Design the front upright of a children's balance scale. It carries the front end of the pivot, 89 mm above its foot, where a 9.9 mm shank is glued through it. The foot shares a socket 65.4 mm long and 3 mm deep with other pieces and may take 9 mm of its width from front to back. From below, two 3 mm screws enter 19.3 mm, at 21 mm each side of the middle and halfway through that 9 mm. A child looks over this piece at scale dots on a board behind it, the lowest of which begin 118 mm above the foot. When someone leans on a pan, the pivot pushes up on this upright with about 120 N. Hands touch it all the time. Yearly need: 20,000.

The piece has to hold a hole firmly and stay out of the view. I rout it from 9 mm plywood, whose crossed plies resist splitting at the hole, and varnish it.

It is 65 mm wide to fill the socket. The sides rise straight to about 76 mm and then lean in as a gable, which runs into a round peak of 20.5 mm radius about the pivot. That leaves 15.5 mm of wood around the 10 mm hole, so a 120 N push upwards gives only 120 / (2 × 15.5 × 9) = 0.4 MPa in shear. The top is at 109.5 mm, more than 8 mm below the lowest dots.

The outline is rounded 1 mm for the hands, except at the foot, which stays square to stand in the socket. The screw pilots are 2.1 mm wide and 21 mm deep, a little deeper than the screws reach.

The model, in CadQuery:

```python
"""Front upright."""

import math
import cadquery as cq

BOARD = 9  # thickness of the plywood
EDGE = 1  # radius of the edges that a hand meets
UPRIGHT_W, PIVOT_H = 65, 89
GABLE_H, PEAK_R, GABLE_BLEND = 76, 20.5, 8
SHANK_HOLE = 10
SCREW_PILOT = 2.1
FOOT_PILOT_DEPTH = 21
FOOT_SCREW_X = (-21, 21)


def mirrored(side, *peak):
    """The corners of a symmetric outline, from those of its right side."""
    return [*side, *peak, *[(-x, y) for x, y in reversed(side)]]


def upright(board):
    """An upright lying flat, inner face up, with its holes for the pivot's shank and the screws."""
    return (
        board.faces("|Z")
        .edges("not <Y")
        .fillet(EDGE)
        .copyWorkplane(cq.Workplane("XY", origin=(0, 0, BOARD)))
        .pushPoints([(0, PIVOT_H)])
        .hole(SHANK_HOLE)
        .copyWorkplane(cq.Workplane("XZ"))
        .pushPoints([(x, BOARD / 2) for x in FOOT_SCREW_X])
        .hole(SCREW_PILOT, FOOT_PILOT_DEPTH)
    )


slope = (UPRIGHT_W / 2, PIVOT_H - GABLE_H)
pitch = math.atan2(slope[1], slope[0]) + math.asin(PEAK_R / math.hypot(*slope))  # the gable touches the peak's circle
apex = PIVOT_H + PEAK_R / math.cos(pitch)
board = (
    cq.Workplane("XY")
    .polyline(mirrored([(UPRIGHT_W / 2, 0), (UPRIGHT_W / 2, GABLE_H)], (0, apex)))
    .close()
    .extrude(BOARD)
    .edges("|Z")
    .edges(cq.selectors.BoxSelector((-UPRIGHT_W, GABLE_H - 1, -1), (UPRIGHT_W, GABLE_H + 1, BOARD + 1)))
    .fillet(GABLE_BLEND)
    .edges("|Z")
    .edges(">Y")
    .fillet(PEAK_R)
)

result = upright(board)
```
